A tall sealed glass unit in a traditional door should look like three separate lights. Slim cross bars on both faces of the glass make the division.

- The glass shows 260 mm wide between wooden edgings, whose inner edges stand 13 mm above it.
- Inside the unit, behind each bar, is an aluminium cross piece 24 mm wide that must not be seen.
- The glass is toughened, so it can't be drilled or notched.
- Outside, a fillet of soft sealant 3 mm wide runs along the edgings and must stay unbroken behind the bar's ends.
- The bar carries no load but its own weight and a cleaning cloth.
- It sees rain, sun and −20 to 50 °C, and has the door's green stained finish.
- Eight a door, 960 a year.

Nothing has to be carried, so the bar is a plain spruce strip stuck on the glass with 2 mm double-sided foam tape. The tape also takes up the difference in movement between wood and glass.

At 28 mm wide it hides the 24 mm cross piece with 2 mm to spare on each side. It is 10 mm thick; on its tape it ends 12 mm above the glass, 1 mm below the edgings, so it looks as if it ran into them.

The length is 258 mm, 1 mm short at each end. It drops in without forcing the edgings, and outside its ends bed in the wet sealant.

The two long front edges are rounded to 5 mm to shed water and hold varnish. One piece serves both faces of the glass: sawn to length, with two edges run over a cutter.

The model, in FreeCAD:

```python
"""Glazing bar."""

import FreeCAD as App
import Part
from FreeCAD import Vector

CLEAR_W = 900
OVERLAP = 15
STILE_W, MUNTIN_W = 115, 100
BAR_W = 28
BAR_T = 10
BAR_PLAY = 1  # the bars are stuck on the glass; outside, their ends bed in the wet sealant
OVOLO_R = 5
STEPS = ((5, 8), (13, 2), (20, -4))  # a moulding's three steps: reach into the field, height over the leaf's face
EDGE_X = CLEAR_W / 2 + OVERLAP
RAIL_L = 2 * (EDGE_X - STILE_W)
FIELD_W = (RAIL_L - MUNTIN_W) / 2
REACH = STEPS[-1][0]
SIGHT_W = FIELD_W - 2 * REACH
BAR_L = SIGHT_W - 2 * BAR_PLAY

bar = Part.makeBox(BAR_L, BAR_W, BAR_T, Vector(-BAR_L / 2, -BAR_W / 2, 0))
long_top_edges = [
    e for e in bar.Edges
    if abs(e.CenterOfMass.z - BAR_T) < 1e-6 and abs(e.CenterOfMass.x) < 1e-6
]
result = bar.makeFillet(OVOLO_R, long_top_edges)
Part.show(result)
```
